This is the middle section of a sectional beam that carries suction pads under a crane. 150 a year, welded into a frame, coated and used outdoors.

Measure from its middle. At each end, 381 mm out, the next section butts against it. That section's square spigot, 66.5 mm over its faces, enters by 225 mm and must slide in by hand. An upright 16 mm hitch pin, 45 mm in from the mouth, locks it.

Hinge plates are welded on near both ends, and four pad arms at the middle. The wings bend the beam with up to 2.3 kN m, and this acts either vertically or horizontally, because the frame turns through 90 degrees.

Since the bending can come from either side, a square tube suits. With 75 mm outside and 4 mm walls the bore is 67 mm, which leaves the spigot 0.5 mm of play. The usual tolerances, 1% on the width and 10% on the wall, could use up more than that: the bore might be only 65.5 mm, and the spigot would not enter. So the tube is ordered without an inner weld bead and with a bore of at least 67 mm agreed with the supplier; then it needs no machining inside. Welding and coat can still narrow the mouths, and 0.1 mm of coat on each face makes the spigot 66.7 mm. So on the finished frame a 66.75 mm square gauge, its corners rounded like the spigot's, must pass 225 mm into each; high spots are ground off and the bare steel is waxed. It is sawn to 762 mm.

The material is S355, which welds readily. The section modulus is 24 cm³, so 2.3 kN m gives 96 MPa.

The hitch pins' holes lie 336 mm either side of the middle. They are 16.5 mm, to leave room for the coat, and are drilled through the upper and lower walls in one go so that they line up. When the load acts vertically they sit in the most stressed walls. The modulus there drops to 19.6 cm³, but so near the mouth the spigot still carries most of the bending. Even the full 2.3 kN m would make only 117 MPa, a third of yield.

There are no other holes: all else is welded on.

The model, in FreeCAD:

```python
"""Centre beam."""

import FreeCAD as App
import Part
from FreeCAD import Vector

BEAM, BEAM_WALL, BEAM_R = 75, 4, 8  # square tube of beam, extensions and forks
SECTION = 762  # length of each of the five sections
BEAM_PIN, BEAM_PIN_X = 16, 45  # hitch pin, and its distance from the mouth
PIN_PLAY = 0.5  # of hitch pins and bolts in their holes, with room for the coat


def rounded_bar(width, height, radius, start, end):
    """A solid bar along x with its long edges rounded."""
    bar = Part.makeBox(end - start, width, height, Vector(start, -width / 2, -height / 2))
    long_edges = [e for e in bar.Edges if e.BoundBox.XLength > 1]
    return bar.makeFillet(radius, long_edges)


def box_tube(width, height, wall, radius, start, end):
    """A rectangular tube along x."""
    outer = rounded_bar(width, height, radius, start, end)
    inner = rounded_bar(width - 2 * wall, height - 2 * wall, radius - wall, start, end)
    return outer.cut(inner)


start = -SECTION / 2
end = SECTION / 2
pins = [side * (SECTION / 2 - BEAM_PIN_X) for side in (1, -1)]

tube = box_tube(BEAM, BEAM, BEAM_WALL, BEAM_R, start, end)
for x in pins:
    tube = tube.cut(Part.makeCylinder((BEAM_PIN + PIN_PLAY) / 2, 2 * BEAM, Vector(x, 0, -BEAM)))

result = tube
Part.show(result)
```
